Four uprights of a sideboard cabinet stand on this board, which is also the floor of its three bays and rests on two legs with 800 mm free between them. The finished outline is 900 × 322 mm with a 0.5 mm decor strip on the front and ends; from the front edge and the centreline, the uprights are centred at ±142.5 and ±442.5 mm, with 6 mm dowels entering the upper face 11 mm at 40 and 274 mm and 4 mm countersunk screws coming up through the board at 72 and 242 mm, while a 3 mm back, 881 mm wide and screwed to the inner uprights, enters 5 mm at 313 to 316 mm. The legs' 4 mm screws enter 10 mm from below at ±382 mm, at 25.5, 49.5, 272.5 and 296.5 mm, and pull with up to 180 N each; the inner uprights bring 165 N each, every bay floor 100 N, and 20,000 boards are made a year.

By itself a 15 mm MDF board would sag about 13 mm under the two inner uprights. Doubling its thickness would be heavy and dear, so the board keeps 15 mm and takes the back in a groove. The back is screwed to the inner uprights and, standing on edge, hardly bends: once they have sunk about 1 mm, its ends land on the groove's floor by the legs and it carries them. The groove is 3.6 mm wide and 6 mm deep. It leaves 1 mm below the back's edge, so the back cannot hold the joint open.

Dowel holes and groove are routed from the upper face. The eight screw holes are 4.5 mm through, countersunk to 8 mm from below, so the heads lie flush under the cabinet. The eight leg pilots are 2.8 mm wide and 11.5 mm deep, which leaves 3.5 mm under the visible floor. These underside holes are drilled in a jig.

The decor-faced panel is sawn to 899 × 321.5 mm to leave room for the strips.

The part in FreeCAD (millimetres):

```python
"""Bottom."""

import FreeCAD as App
import Part
from FreeCAD import Vector

WIDTH = 900
DEPTH = 340
T = 15
STANDOFF = 3  # shut door to carcass
CASE_D = DEPTH - T - STANDOFF
SIDE_X = WIDTH / 2 - T  # inner face of a side
DIVIDER_X = WIDTH / 6 - T  # inner face of a divider: the middle door covers both dividers
UPRIGHT_X = [-SIDE_X - T / 2, -DIVIDER_X - T / 2, DIVIDER_X + T / 2, SIDE_X + T / 2]
BORE_DEPTH = 12  # leaves 3 mm of board
BACK_T, BACK_RECESS = 3, 6
GROOVE_W = 3.6
GROOVE_DEPTH = 6
BACK_Y = CASE_D - BACK_RECESS - BACK_T  # its front face
GROOVE_Y = BACK_Y + BACK_T / 2
GROOVE_L = 2 * (SIDE_X + GROOVE_DEPTH)
DOWEL_Y, JOINT_Y = [40, 274], [72, 242]  # a dowel 32 from each screw
DOWEL_D = 6
PILOT_D = 2.8
CLEAR_D = 4.5
SINK_D = 8
PILOT_DEPTH = 11.5
DOWEL_HOLES = [(x, y) for x in UPRIGHT_X for y in DOWEL_Y]
JOINT_HOLES = [(x, y) for x in UPRIGHT_X for y in JOINT_Y]
BAND_T = 0.5
TOP_CUT = (WIDTH - 2 * BAND_T, CASE_D - BAND_T)
LEG_L, LEG_INSET = 305, 10
TUBE_W = 40
TUBE_H = 10
TAB_HOLES = [(38, 12), (38, 36)]
LEG_X = WIDTH / 2 - LEG_INSET - TUBE_W / 2
POST_Y = (LEG_L - TUBE_H) / 2  # from the middle of the leg
CORNERS = [(-1, -1), (-1, 1), (1, -1), (1, 1)]
LEG_PILOTS = [(i * (LEG_X - u), CASE_D / 2 + j * (POST_Y - v)) for i, j in CORNERS for u, v in TAB_HOLES]


def sawn(cut):
    """A panel as it leaves the saw, set back by the band on its front edge."""
    # upper face on z = 0, banded front edge on y = 0
    return Part.makeBox(cut[0], cut[1], T, Vector(-cut[0] / 2, BAND_T, -T))


def slot(length, width, depth, y):
    """A round-ended groove along x, sunk from z = 0."""
    x, r = (length - width) / 2, width / 2
    a, b = Vector(-x, y - r, -depth), Vector(x, y - r, -depth)
    c, d = Vector(x, y + r, -depth), Vector(-x, y + r, -depth)
    edges = [
        Part.LineSegment(a, b).toShape(),
        Part.Arc(b, Vector(x + r, y, -depth), c).toShape(),
        Part.LineSegment(c, d).toShape(),
        Part.Arc(d, Vector(-x - r, y, -depth), a).toShape(),
    ]
    return Part.Face(Part.Wire(edges)).extrude(Vector(0, 0, depth))


groove = slot(GROOVE_L + GROOVE_W, GROOVE_W, GROOVE_DEPTH, GROOVE_Y)
dowels = [Part.makeCylinder(DOWEL_D / 2, BORE_DEPTH, Vector(x, y, -BORE_DEPTH)) for x, y in DOWEL_HOLES]
screws = [Part.makeCylinder(CLEAR_D / 2, T, Vector(x, y, -T)) for x, y in JOINT_HOLES]
sinks = [
    Part.makeCone(SINK_D / 2, CLEAR_D / 2, (SINK_D - CLEAR_D) / 2, Vector(x, y, -T))  # 90 degrees
    for x, y in JOINT_HOLES
]
pilots = [Part.makeCylinder(PILOT_D / 2, PILOT_DEPTH, Vector(x, y, -T)) for x, y in LEG_PILOTS]

result = sawn(TOP_CUT).cut(groove).cut(dowels).cut(screws).cut(sinks).cut(pilots)
Part.show(result)
```
